This is the floor of a small indoor rover, 1,500 a year. From its centre, with x across and the front at -y, it holds two uprights at x = ±39.3 mm, each with tabs at y = 0 and ±66.6 mm, and a third upright at x = 0, y = -82.2 mm, with the same station free at the rear. All tabs are 12.6 x 3.175 mm, run along their upright, and have sprung barbs that catch 3.475 mm beyond the floor's inner face. Accessory screws of 3.5 mm pass at x = ±13.47, y = ±82.2 mm. A battery pack of 58 x 48 x 16 mm must go in from below, into a space 36.8 mm high, and be held by a 3 mm cable tie; allow 3 N. The tyres' inner faces are at x = ±63.5 mm.

The barbs set the thickness: 3.175 mm sheet leaves them 0.3 mm. I choose ABS, which is tough and insulates under electronics, and cut it by laser, as every feature is a through cut.

The slots are 12.7 x 3.475 mm, which gives the tabs 0.1 mm along and 0.3 mm across. The pack enters tilted through a window 53.3 mm wide and 35 mm long, centred at y = 32 mm. Its 48 mm side clears by 5.3 mm in all, and once flat its 58 mm length bridges the opening. Two spare slots at y = 0 and 64 mm take the tie.

Between window and spare slot 8.15 mm remains. If that strip alone carried 3 N in the middle of the 78.6 mm span, it would see 59 N mm / 13.7 mm³ = 4.3 MPa, which is low for ABS.

The outline is 113 x 174.6 mm with its corners cut back, and stays 7 mm clear of the tyres.

The model, in OpenSCAD:

```openscad
// Bottom deck.

$fn = 96;

INCH = 25.4;
SHEET = INCH / 8;
SHEET_PLAY = 0.3;  // takes up the scatter of the sheet's thickness and of the cut
SLOT_WIDTH = SHEET + SHEET_PLAY;
SLOT_LENGTH = INCH / 2;
DECK_WIDTH = 113;
DECK_LENGTH = 174.6;
DECK_END_WIDTH = 70.5;
END_SLOT_Y = 82.2;
HUB_HOLE = 0.14 * INCH;
WIDE_PITCH = 1.5 * INCH * cos(45);  // Actobotics 1.5 inch pattern
HATCH_Y = 32;
HATCH = [53.3, 35];
SPARE_SLOT_PITCH = 64;
SIDE_PITCH = 78.6;
SIDE_LENGTH = 155;
SIDE_TAB_PITCH = 66.6;
SIDE_TABS = 3;

// The outline, the slots of the two side uprights, and at each end a station for the third upright, with its two screw holes.
module deck_blank() {
    difference() {
        polygon([
            [DECK_WIDTH / 2, -SIDE_LENGTH / 2],
            [DECK_WIDTH / 2, SIDE_LENGTH / 2],
            [DECK_END_WIDTH / 2, DECK_LENGTH / 2],
            [-DECK_END_WIDTH / 2, DECK_LENGTH / 2],
            [-DECK_WIDTH / 2, SIDE_LENGTH / 2],
            [-DECK_WIDTH / 2, -SIDE_LENGTH / 2],
            [-DECK_END_WIDTH / 2, -DECK_LENGTH / 2],
            [DECK_END_WIDTH / 2, -DECK_LENGTH / 2]
        ]);
        for (x = [-1, 1] * SIDE_PITCH / 2, i = [0 : SIDE_TABS - 1])
            translate([x, (i - (SIDE_TABS - 1) / 2) * SIDE_TAB_PITCH])
                square([SLOT_WIDTH, SLOT_LENGTH], center = true);
        for (y = [-END_SLOT_Y, END_SLOT_Y]) {
            translate([0, y])
                square([SLOT_LENGTH, SLOT_WIDTH], center = true);
            for (x = [-1, 1] * WIDE_PITCH / 2)
                translate([x, y])
                    circle(d = HUB_HOLE);
        }
    }
}

linear_extrude(height = SHEET)
    difference() {
        deck_blank();
        translate([0, HATCH_Y]) {
            square(HATCH, center = true);
            for (y = [-1, 1] * SPARE_SLOT_PITCH / 2)
                translate([0, y])
                    square([SLOT_WIDTH, SLOT_LENGTH], center = true);
        }
    }
```
